The front end of a wheeled equipment cabinet needs its skin. Datum: the floor plate's top and the middle of the end face.

The deck above, its underside 720 mm up, is 600 mm wide with 55 mm corner radii; the skin follows that outline. It fastens to two posts with outer faces 597 mm apart, at M5 threads 66.5 mm behind the end face and 40, 355 and 670 mm up. The welded frame scatters by some 0.5 mm. Side panels take over from the posts' middle, 75 mm behind the face. Two steel strips on the frame, 480 mm wide and 5 mm thick, reach to 2 mm behind the face, one on the floor plate and one 690 mm up.

On the face:
- a door 268 x 575 mm, from x = -112 and 100 mm up, lying over the skin on weld-on hinges at its left edge;
- an emergency stop for a 22 mm panel hole at x = -179, 636 mm up;
- a network socket for the same hole at x = -179, 430 mm up.

People will strike the stop button and lean on the face. 400 a year, in house colour.

One sheet wraps the whole end, so there is no seam at the corners that people brush against. It is 1.5 mm DC01, cut flat by laser with all its openings, then rolled round both corners. At 400 a year that needs no press tool. The two 55 mm bends also stiffen the face. Above the door's opening only 52 mm of sheet is left; there the frame's upper strip backs it when people lean on it.

The legs end 0.5 mm short of the posts' middle, which leaves a narrow joint to the side panels. Top and bottom stay 1 mm clear of deck and floor plate, so the coated edges don't scrape there. The legs are 597 mm apart inside, just the width over the posts, so they are spread a little by hand as the skin goes on.

The door's opening is 8 mm smaller than the door on every side, 252 x 559 mm, so the door closes onto the skin and hides the cut edge. The two controls get 22.3 mm holes.

The six screw holes are 6.5 mm for M5, which lets each screw find its thread up to 0.75 mm off centre. The hinges are welded on before powder coating, so the welds are covered too.

The part in CadQuery (millimetres):

```python
"""Front shell. Its face lies on y = 0 and its legs point to +y; z = 0 is the ground, 120 mm below the floor plate's top."""

import cadquery as cq

CASTOR = dict(high=102, lift=6)
WIDTH, LENGTH, CORNER = 600, 1050, 55
DECK_Z = 850
DECK_T = 10
FLOOR_Z, FLOOR_T = CASTOR["high"] + CASTOR["lift"], 12
SKIN = 1.5
SKIN_GAP = 1
TUBE = 40
FRAME_LOW, FRAME_TOP = FLOOR_Z + FLOOR_T, DECK_Z - DECK_T
POST_Y = LENGTH / 2 - CORNER - TUBE / 2
PANEL_SCREW_ZS, PANEL_SCREW_OFF = (160, 475, 790), 8.5  # heights, and distance from the post's middle
PANEL_HOLE = 6.5
STOP_AT, STOP_HOLE = (-179, 756), 22.3  # x and z on the front
DOOR = dict(left=-112, right=156, low=220, top=795, lap=8)  # its edges on the front, and its lap over the skin
NETWORK_AT = (STOP_AT[0], 550)
SKIN_LOW, SKIN_TOP = FRAME_LOW + SKIN_GAP, FRAME_TOP - SKIN_GAP
SHELL_LEG = LENGTH / 2 - POST_Y - 0.5  # from an end face to the seam over the post


def front_cutouts():
    """Openings in the front shell, in x and z."""
    door = (
        cq.Workplane("XZ")
        .center((DOOR["left"] + DOOR["right"]) / 2, (DOOR["low"] + DOOR["top"]) / 2)
        .rect(DOOR["right"] - DOOR["left"] - 2 * DOOR["lap"], DOOR["top"] - DOOR["low"] - 2 * DOOR["lap"])
        .extrude(-SKIN)
        .edges("|Y")
        .fillet(4)
    )
    holes = cq.Workplane("XZ").pushPoints([STOP_AT, NETWORK_AT]).circle(STOP_HOLE / 2).extrude(-SKIN)
    return door.union(holes)


cutouts = front_cutouts()

inside = (
    cq.Workplane("XY", origin=(0, SKIN, SKIN_LOW))
    .box(WIDTH - 2 * SKIN, SHELL_LEG - SKIN, SKIN_TOP - SKIN_LOW, centered=(True, False, False))
    .edges("|Z and <Y")
    .fillet(CORNER - SKIN)
)

panel_holes = (
    cq.Workplane("YZ")
    .pushPoints([(LENGTH / 2 - POST_Y - PANEL_SCREW_OFF, z) for z in PANEL_SCREW_ZS])
    .circle(PANEL_HOLE / 2)
    .extrude(WIDTH, both=True)
)

shell = (
    cq.Workplane("XY", origin=(0, 0, SKIN_LOW))
    .box(WIDTH, SHELL_LEG, SKIN_TOP - SKIN_LOW, centered=(True, False, False))
    .edges("|Z and <Y")
    .fillet(CORNER)
    .cut(inside)
    .cut(cutouts)
    .cut(panel_holes)
)

result = shell
```
